One of two upright guide rods must also hold an adjustable stop, on which a falling slider lands. Heights are from the rod's lower end.
- Rod 7.95 mm across, 300 mm long; M5 set screw from the front at 11 mm
- The stop is held by an M4 screw from the side, with a 90 degree cone point that ends in a 1 mm flat. Five settings, 111 to 151 mm, 10 mm apart
- Blows of 120 N, up to 37 a minute, must not shift it
- Loosened, the stop must come to rest with its lower end at 93 mm
- A dry polyethylene bush, 8.2 mm bore, slides down to 120 mm, over the settings
- Bending 4.1 N m, front to back
- On the side away from the screw, a cam of 37 mm radius turns about an axis 42.5 mm off, at 81 mm
- Acid splashes, 60 a year

A screw pressed on a plain rod would hold by friction and creep under 120 N blows, so each setting is a 90 degree dimple, 4 mm across. The point finds it from (4 − 1) / 2 = 1.5 mm away and pulls the stop into place.

The bush has to pass over these dimples. I sink them in a flat 3 mm from the axis, about 1 mm below the running surface and 5.2 mm wide. The bush bridges it on the round that remains, and 10 degree ramps at both ends give it no edge to catch.

The loosened stop rests on a 2 mm cross pin, pressed into a 1.98 mm hole at 92 mm. Dimples and hole face sideways, near the neutral axis of the front-to-back bending, so they cost little strength.

The rod is 304 bar, turned and milled, then ground and polished last, which leaves the track clean for the bush. A second flat takes the set screw.

The model, in CadQuery:

```python
"""Stop rod. A guide rod with a row of dimples for the stop's screw, sunk below the bush's track, and a hole for the rest pin."""

import math
import cadquery as cq

LEAD = 0.5  # lead-in of seats and spigots
SEAT_D = 8
PLAY = 0.05  # it comes off the shaft
SHAFT_D = SEAT_D - PLAY
FOOT_H = 14
BASE_T = 28
DECK = FOOT_H + BASE_T
STROKE = 50
ROD_L = 300
ROD_SEAT = 25
ROD_Z = DECK - ROD_SEAT
ROD_LOCK_Z = DECK - BASE_T / 2
ROD_FLAT = 3.5
ROD_FLAT_L = 10
SLIDER_Z = 194
PAD_T = 12
PAD_Z = SLIDER_Z - STROKE - PAD_T
STOP_H = 9
STOP_SCREW_Z = 128
STOP_TAIL = 13
STOP_Z = PAD_Z - STOP_H - STOP_TAIL
REST_D = 2
REST_TIGHT = 0.02
REST_Z = STOP_Z - REST_D / 2
DIMPLE_D, DIMPLE_PITCH, DIMPLES = 4, 10, 5  # 90 degree cones, one for each height of drop
STOP_TRAVEL = DIMPLE_PITCH * (DIMPLES - 1)
INDEX_FLAT, INDEX_L, INDEX_RAMP = 3, STOP_TRAVEL + DIMPLE_D + 2, 10
INDEX_Z = STOP_SCREW_Z + STOP_TRAVEL / 2


def dimple(d):
    """A 90 degree cone, sunk below its origin."""
    return cq.Solid.makeCone(0, d / 2, d / 2, pnt=cq.Vector(0, 0, -d / 2), dir=cq.Vector(0, 0, 1))


def make_guide_rod():
    rod = cq.Workplane("XY").circle(SHAFT_D / 2).extrude(ROD_L)
    rod = rod.faces("<Z or >Z").edges().chamfer(LEAD)
    flat = (
        cq.Workplane("XY")
        .box(SEAT_D, SEAT_D, ROD_FLAT_L)
        .translate((-ROD_FLAT - SEAT_D / 2, 0, ROD_LOCK_Z - ROD_Z))
    )
    return rod.cut(flat)


depth = SEAT_D / 2 - INDEX_FLAT
ramp = depth / math.tan(math.radians(INDEX_RAMP))
index = (
    cq.Workplane("YZ", origin=(0, 0, INDEX_Z - ROD_Z))
    .polyline(
        [
            (-SEAT_D / 2, -INDEX_L / 2 - ramp),
            (-INDEX_FLAT, -INDEX_L / 2),
            (-INDEX_FLAT, INDEX_L / 2),
            (-SEAT_D / 2, INDEX_L / 2 + ramp),
        ]
    )
    .close()
    .extrude(SEAT_D / 2, both=True)
)
cone = dimple(DIMPLE_D)
dimples = (
    cq.Workplane("XZ", origin=(0, -INDEX_FLAT, STOP_SCREW_Z - ROD_Z))
    .pushPoints([(0, k * DIMPLE_PITCH) for k in range(DIMPLES)])
    .eachpoint(lambda loc: cone.moved(loc), True)
)
rest_hole = (
    cq.Workplane("XZ", origin=(0, 0, REST_Z - ROD_Z))
    .circle((REST_D - REST_TIGHT) / 2)
    .extrude(SEAT_D / 2, both=True)
)

result = make_guide_rod().cut(index).cut(dimples).cut(rest_hole)
```
